This housing sits on a shelf and holds a turntable's spindle, worm gear and controller board. Datum: spindle axis at the shelf's top, x right, y back. Two 20 x 32 x 7 bearings with a 0.1 shim start at z = 2; a cap below, with four M2.5 screws on radius 19.5, clamps them and centres in the shelf. The wheel is 50.3 across, z 19 to 25. The worm lies along x at y = -29, z = 22: right bearing 13 across, left one in a 16 mm adjusting cup, 12 long, 0.3 lower, needing a lock. The motor's mount bolts on at x = 30 with two M3 screws, at y = -47, z = 27 and y = -11, z = 13, and its 2 mm spigot enters the worm's bore. The shelf is 60 wide, its front edge at y = -42, with M4 screws at x = ±24, y = -35 and 23. The board is 46 x 44, with its connectors on the right. The table's underside is at z = 31.5, and a column passes at y = 79.8. A 4 mm Hall probe, 14 long with a 7 mm boot below it, stands at x = -25, y = 14 and senses a magnet in the table. Peak torque 1.8 N m; 20 a year.

Gear centres and bearing seats must agree, so it is one block of 6061, milled and bored, with the fitted bores and the board's pads masked from anodising. It is 31 mm high, half a millimetre under the table.

The 32 mm seat enters from below and ends at a 1.9 mm lip; the 51 mm gear room opens from above. The worm's 13 mm bore is reamed through solid metal first, because the gear room later cuts into its side and would pull a reamer off line. A 16 mm counterbore on the left takes the cup.

Behind the gears a pocket, open downward, holds the board on four corner pads. Its 6 mm right wall carries the connectors, and the housing ends at y = 78, clear of the column.

The cap centres the housing but doesn't stop it turning. An apron at the front right hangs 14 mm over the shelf's edge with 0.1 play. It lies wholly right of the axis, so it stops the housing turning one way only: turned anticlockwise, seen from above, against the edge while the shelf's M4 screws are tightened, the housing sits about 0.2° from square. The front left corner steps back, so a short M4 set screw reaches the cup.

CAD program (CadQuery, mm):

```python
"""Rotary housing."""

import math
import cadquery as cq

X, Y, Z = cq.Vector(1, 0, 0), cq.Vector(0, 1, 0), cq.Vector(0, 0, 1)


def corners(a, b):
    return [(i * a, j * b) for i in (-1, 1) for j in (-1, 1)]


def ring_of(radius, count, start=0):
    return [(radius * math.cos(math.radians(start + 360 * k / count)), radius * math.sin(math.radians(start + 360 * k / count))) for k in range(count)]


PITCH = {2: 0.4, 2.5: 0.45, 3: 0.5, 4: 0.7, 6: 1}
LEAD_IN = 0.4
M3_TAP = 7.5
PRELOAD_SHIM = 0.1  # between the outer rings of a bearing pair, picked to suit its play; the nut draws the inner rings together
BOARD_SCREWS = corners(19.5, 18.5)
ROOM_LENGTH, ROOM_WIDTH, ROOM_CORNER, PAD, PAD_HIGH = 49, 48, 6, 8, 3  # the bare pads meet only the board's earth
PANEL = 6
SOCKET_THREAD = 8
BUSHING_HOLE = 7.1
HEAD_WIDTH = 60
HEAD_REACH = 78
SHELF_FRONT = -42
SHELF_SCREWS = [(side * 24, y) for side in (-1, 1) for y in (-35, 23)]
ROTARY_FRONT, ROTARY_HIGH, ROTARY_CORNER = -53, 31, 1.5
STEP_WIDTH, STEP_ROOT = 13, 6  # the front left corner steps back to the shelf's edge
APRON_WIDTH, APRON_DROP, APRON_PLAY = 30, 14, 0.1  # the front right hangs over the shelf's edge, which stops the housing turning anticlockwise about its pilot
WORM_MODULE = 0.8
WORM_STARTS = 2
HELIX = 10
WHEEL_TEETH = 60
WORM_PITCH_D, WHEEL_PITCH_D = WORM_MODULE * WORM_STARTS / math.sin(math.radians(HELIX)), WORM_MODULE * WHEEL_TEETH / math.cos(math.radians(HELIX))
WORM_Y, WORM_Z = -(WHEEL_PITCH_D + WORM_PITCH_D) / 2, 22
WORM_TAIL = -22
MOUNT_SPIGOT = 2
WORM_BEARING, TABLE_BEARING = (5, 13, 4), (20, 32, 7)  # 695 and 6804
WORM_SHOULDERS = (WORM_TAIL + WORM_BEARING[2], HEAD_WIDTH / 2 - MOUNT_SPIGOT - WORM_BEARING[2])
CUP_SEAT = 16
CUP_THROW = 0.3
CUP_SCREW = 4
CUP_LENGTH = HEAD_WIDTH / 2 + WORM_SHOULDERS[0]
CUP_Z = WORM_Z - CUP_THROW
WHEEL_WIDTH = 6
GEAR_ROOM_D = 51
CAP_SPIGOT = 2
CAP_ROOM_D = 28
CAP_SCREWS = ring_of(19.5, 4, 45)
BEARING_TOP = CAP_SPIGOT + 2 * TABLE_BEARING[2] + PRELOAD_SHIM
WHEEL_BOTTOM = WORM_Z - WHEEL_WIDTH / 2
GEAR_ROOM_FLOOR = WHEEL_BOTTOM - 1
MOUNT_SCREWS = [(-18, 5), (18, -9)]
PROBE_LENGTH = 14
PROBE_BOOT_D = 7
PROBE_HOLE = 4.1
ROTARY_PROBE = (-25, 14)
ROTARY_PROBE_SCREW = 22
ROTARY_ROOM_Y, ROTARY_ROOM_DEEP, ROTARY_PANEL_Z = 51.5, 29, 8
ROTARY_GROMMET_Y, ROTARY_SOCKET_Y, ROTARY_KNOB_Y, GROMMET_HOLE = 37.5, 50.5, 64.5, 6.4


def drill(body, way, points, d, deep):
    """Bores into a face that looks along way."""
    for p in points:
        body = body.cut(cq.Workplane(cq.Plane(origin=p, normal=way)).circle(d / 2).extrude(-deep))
    return body


def tap(body, way, points, size, deep):
    """A blind thread, drilled three pitches deeper."""
    body = drill(body, way, points, size, deep)
    return drill(body, way, points, size - PITCH[size], deep + 3 * PITCH[size])


def seat(body, way, points, d, deep):
    """A fitting bore with its lead-in."""
    body = drill(body, way, points, d, deep)
    for p in points:
        lead_in = cq.Solid.makeCone(d / 2 + LEAD_IN, d / 2 - 0.1, LEAD_IN + 0.1, cq.Vector(*p), -way)
        body = body.cut(cq.Workplane(obj=lead_in))
    return body


def board_room(body, origin, deep):
    """The pocket of a controller board, with a pad in each corner."""
    for width, length, high in (
        (ROOM_WIDTH, ROOM_LENGTH, deep - PAD_HIGH),
        (ROOM_WIDTH - 2 * PAD, ROOM_LENGTH, deep),
        (ROOM_WIDTH, ROOM_LENGTH - 2 * PAD, deep),
    ):
        body = body.cut(cq.Workplane("XY", origin=origin).rect(width, length).extrude(high).edges("|Z").fillet(ROOM_CORNER))
    return body


side = HEAD_WIDTH / 2
root = (STEP_WIDTH - side, SHELF_FRONT)
root_edge = cq.selectors.NearestToPointSelector((*root, ROTARY_HIGH / 2))
housing = (
    cq.Workplane("XY")
    .polyline([(-side, HEAD_REACH), (-side, SHELF_FRONT), root, (root[0], ROTARY_FRONT), (side, ROTARY_FRONT), (side, HEAD_REACH)])
    .close()
    .extrude(ROTARY_HIGH)
    .edges(cq.selectors.StringSyntaxSelector("|Z") - root_edge)
    .fillet(ROTARY_CORNER)
    .edges(root_edge)
    .fillet(STEP_ROOT)
)
apron = (
    cq.Workplane("XY", origin=(side - APRON_WIDTH, ROTARY_FRONT, -APRON_DROP))
    .box(APRON_WIDTH, SHELF_FRONT - APRON_PLAY - ROTARY_FRONT, APRON_DROP, centered=False)
    .edges("|Z")
    .fillet(ROTARY_CORNER)
)
housing = housing.union(apron)
housing = seat(housing, -Z, [(0, 0, 0)], TABLE_BEARING[1], BEARING_TOP)
housing = drill(housing, -Z, [(0, 0, 0)], CAP_ROOM_D, ROTARY_HIGH)
housing = drill(housing, Z, [(0, 0, ROTARY_HIGH)], GEAR_ROOM_D, ROTARY_HIGH - GEAR_ROOM_FLOOR)
housing = seat(housing, X, [(side, WORM_Y, WORM_Z)], WORM_BEARING[1], HEAD_WIDTH)
housing = seat(housing, -X, [(-side, WORM_Y, CUP_Z)], CUP_SEAT, CUP_LENGTH + 0.5)
housing = drill(housing, -Y, [(CUP_SCREW - side, SHELF_FRONT, CUP_Z)], 4, WORM_Y - SHELF_FRONT)
housing = board_room(housing, (0, ROTARY_ROOM_Y, 0), ROTARY_ROOM_DEEP)
housing = drill(housing, Z, [(y, ROTARY_ROOM_Y + x, ROTARY_HIGH) for x, y in BOARD_SCREWS], 2.5, ROTARY_HIGH - ROTARY_ROOM_DEEP + PAD_HIGH)
housing = tap(housing, -Z, [(x, y, 0) for x, y in CAP_SCREWS], 2.5, 7)
housing = tap(housing, -Z, [(x, y, 0) for x, y in SHELF_SCREWS], 4, 9.5)
housing = drill(housing, -Z, [(*ROTARY_PROBE, 0)], PROBE_HOLE, ROTARY_HIGH)
housing = drill(housing, -Z, [(*ROTARY_PROBE, 0)], PROBE_BOOT_D + 0.5, ROTARY_HIGH - PROBE_LENGTH)
housing = drill(housing, -X, [(-side, ROTARY_PROBE[1], ROTARY_PROBE_SCREW)], 3, side + ROTARY_PROBE[0])
housing = tap(housing, X, [(side, WORM_Y + y, WORM_Z + z) for y, z in MOUNT_SCREWS], 3, M3_TAP)
for y, d in ((ROTARY_GROMMET_Y, GROMMET_HOLE), (ROTARY_SOCKET_Y, SOCKET_THREAD), (ROTARY_KNOB_Y, BUSHING_HOLE)):
    housing = drill(housing, X, [(side, y, ROTARY_PANEL_Z)], d, PANEL)

result = housing
```
